This axle runs in two ball bearings. It carries a hot-air engine's flywheel hub in front and a small crank behind.

Distances are from the hub's rear face:

- Forwards, the hub's bore is 3.1 mm wide for 1.5 mm, then 3 mm H7 to 5.8 mm, then 2.8 mm to a floor at 6.4 mm. Only the axle's fit holds the hub.
- Rearwards, the bearings (3 mm bore) lie at 0 to 3 mm and 10 to 13 mm.
- The crank (3 mm bore, 11.6 mm across) lies from 13.15 to 19.5 mm. An M2 x 6 pan-head screw locks it from the side at 17 mm; its head must not reach the crank. The crank must return to the same angle when refitted.
- A bush lies on the crank's rear face and overlaps the bore, so the axle may not pass 19.5 mm.
- Loads: a 35 g wheel 3.2 mm in front, 0.21 N at 9.8 mm in front, and 12 N mm from a finger.
- Up to 350 rpm, dry; 1,000 a year.

Three fits on one 3 mm line call for grinding. The axle is sawn from 420 stainless rod, given its flat, hardened and ground.

The crank's seat is 2.98 mm and the bearings' 2.99 mm, so both slide on by hand. The hub's seat is 3.015 mm and stays 0.004 to 0.020 mm tight in the H7 bore. A nose tapering to 2.4 mm over the last 1 mm leads it in and seats on the bore's floor.

The axle is 25.6 mm long and ends 0.3 mm inside the crank's rear face, clear of the bush. The flat is 4.5 mm long and lies 1 mm from the centre line. It sets the crank's angle, and the 6 mm screw bears on it with its head 1.2 mm clear of the crank.

Strength is no issue. About 16 N mm at the front bearing gives 16/2.6 = 6 MPa.

CAD program (CadQuery, mm):

```python
"""Axle. z = 0 is the rear end, whose flat faces -x and takes the crank's screw; the front end is pressed home in the hub, in a jig that sets the phase."""

import cadquery as cq

EDGE = 0.3
COLUMN_D = 15
COLUMN_Y = -13
BEARING_SPAN = 13
DISC_T = 2.28
WHEEL_GAP = 0.5
AXLE_D, AXLE_IN, AXLE_SHORT, FLAT_H, FLAT_L, END_FLOAT = 3, 6.4, 0.3, 0.5, 4.5, 0.15
AXLE_TIGHT, JOURNAL_PLAY, AXLE_PLAY = 0.015, 0.01, 0.02  # in the hub (H7/s6), the bearings and the crank
LEAD_D, LEAD_L = 2.4, 1  # the axle's tapered nose, which seats on the floor of the hub's bore
MOUTH_L = 1.5
HOOK_OFFSET = 2
BUSH_SHOULDER = 1.5
JOURNAL_L = 1
EYE_AT = BUSH_SHOULDER + JOURNAL_L / 2
DISC_Y = COLUMN_Y - COLUMN_D / 2 - WHEEL_GAP
HUB_Y = DISC_Y - DISC_T
HUB_BACK = COLUMN_Y - BEARING_SPAN / 2 - HUB_Y
CRANK_Y = HOOK_OFFSET - EYE_AT
CRANK_BACK = CRANK_Y - (COLUMN_Y + BEARING_SPAN / 2) - END_FLOAT
AXLE_L = CRANK_Y - AXLE_SHORT - (HUB_Y + HUB_BACK) + AXLE_IN
CRANK_SEAT, HUB_SEAT = CRANK_BACK - AXLE_SHORT, AXLE_L - AXLE_IN + MOUTH_L

crank, journal, seat = ((AXLE_D + fit) / 2 for fit in (-AXLE_PLAY, -JOURNAL_PLAY, AXLE_TIGHT))
axle = (
    cq.Workplane("XZ")
    .polyline([(0, 0), (crank - EDGE, 0), (crank, EDGE), (crank, CRANK_SEAT), (journal, CRANK_SEAT), (journal, HUB_SEAT),
               (seat, HUB_SEAT), (seat, AXLE_L - LEAD_L), (LEAD_D / 2, AXLE_L), (0, AXLE_L)])
    .close()
    .revolve(360, (0, 0, 0), (0, 1, 0))
)
flat = (
    cq.Workplane("XY")
    .box(AXLE_D, AXLE_D, FLAT_L, centered=(False, True, False))
    .translate((FLAT_H - AXLE_D / 2 - AXLE_D, 0, 0))
)

result = axle.cut(flat)
```
